A food gripper closes two flat plates on its goods. This part is one of them: it backs a soft pad and hangs from a finger.

Datum: middle of the lower edge, on the pad's side; heights upward.
- Pad: 98 mm wide, 34 mm high, bonded on, its lower edge at height 0. It is 3 mm thick, with a lip along the lower edge that is 6 mm thick up to height 2 mm and thins to 3 mm at height 8 mm.
- Finger: a tab behind the part, 12.2 mm wide, with its lower end at 45 mm. It has a channel 10.15 mm wide and 1.5 mm deep with a round upper end centred at 55.5 mm. The tab's front face is 4.5 mm behind the pad.
- Two M3 screws pass the tab from behind, at 48.5 and 55.5 mm, and reach 5 mm into this part.
- Grip force 105 N at the pad's middle, pushing toward the finger.
- The lower edge has to slip down between goods standing close together.
- Wet cleaning, close to food.
- Yearly need: 100.

The pad gives the size of the plate, 98 by 34 mm, and the finger's channel gives the stem, 10 mm wide with a round end. Both are milled in one piece from 6061-T6 plate and anodised, so there is no joint between plate and stem to trap dirt. The two screw holes are blind for the same reason: right through a 6 mm stem, they would leave two open pits 1 mm deep in front of the screws, on the goods' side above the pad.

The thickness is 6 mm. The force acts 17 mm up and the tab begins at 45 mm, so the stem bends over 28 mm: 105 × 28 / (10 × 6² / 6) = 49 MPa, well under the alloy's yield of about 275 MPa. At the screws the stem is 8 mm thick, with the extra 2 mm toward the goods. The screws' 5 mm need 5.5 mm of thread and a hole drilled 6.5 mm deep, whose point goes 0.75 mm further. That leaves 8 - 7.25 = 0.75 mm of metal in front, where a 6 mm stem would be pierced. The thicker end stays 1 mm behind the pad's face, and starts at 45 mm with a slope, so that no square corner holds dirt. It costs a thicker plate, whose front is milled back everywhere else.

The stem sits 1.5 mm deep in the channel, whose sides stop the paddle from turning on its screws. Where stem and plate meet, 3.2 mm fillets ease the corner and suit the cutter.

The lower edge is bevelled by 4 mm at the back. That leaves 2 mm of metal at the tip, while the pad's side stays flat. With the pad's 6 mm lip the tip is 8 mm thick: it enters a gap just wider than that, and the bevel then spreads the goods to 6 + 6 = 12 mm. It doesn't get between goods that stand closer than 8 mm, or that can't give way to 12 mm.

The part in build123d (millimetres):

```python
"""Paddle. The side that takes the pad is at z = 0, the back at z = 6, the stem's front at its screws at z = -2; y points up, and the brief's datum is at y = -231."""

from build123d import *

PADDLE_W = 98
PADDLE_H = 34
PADDLE_T = 6
PADDLE_END = -231
STEM_W = 10
STEM_SCREWS = (-175.5, -182.5)
TAB_END = STEM_SCREWS[-1] - 3.5
STEM_BOSS = 2  # the stem is so much thicker at its screws, toward the goods, that their holes can be blind
THREAD_DEPTH, DRILL_DEPTH = 5.5, 6.5  # M3, from the back
TOP = (Align.CENTER, Align.CENTER, Align.MAX)


def paddle_outline():
    with BuildSketch() as sketch:
        with Locations((0, PADDLE_END)):
            Rectangle(PADDLE_W, PADDLE_H, align=(Align.CENTER, Align.MIN))
            Rectangle(STEM_W, STEM_SCREWS[0] - PADDLE_END, align=(Align.CENTER, Align.MIN))
        with Locations((0, STEM_SCREWS[0])):
            Circle(STEM_W / 2)
        fillet([v for v in sketch.vertices() if abs(v.X) < STEM_W and PADDLE_END + 1 < v.Y < TAB_END], 3.2)
    return sketch.sketch


PADDLE_BEVEL = 4

with BuildPart() as paddle:
    extrude(Plane.XY.offset(-STEM_BOSS) * paddle_outline(), STEM_BOSS + PADDLE_T)
    with BuildSketch(Plane.YZ):  # the front is milled back below the screws, and ends in a slope
        Polygon((PADDLE_END - 1, 0), (PADDLE_END - 1, -STEM_BOSS - 1), (TAB_END + STEM_BOSS + 1, -STEM_BOSS - 1), (TAB_END, 0), align=None)
    extrude(amount=PADDLE_W, both=True, mode=Mode.SUBTRACT)
    chamfer(paddle.edges().filter_by(Axis.X).group_by(Axis.Y)[0].sort_by(Axis.Z)[-1], PADDLE_BEVEL)
    with Locations([(0, z, PADDLE_T) for z in STEM_SCREWS]):
        Cylinder(3 / 2, THREAD_DEPTH, align=TOP, mode=Mode.SUBTRACT)
        Cylinder(2.5 / 2, DRILL_DEPTH, align=TOP, mode=Mode.SUBTRACT)

result = paddle.part
```
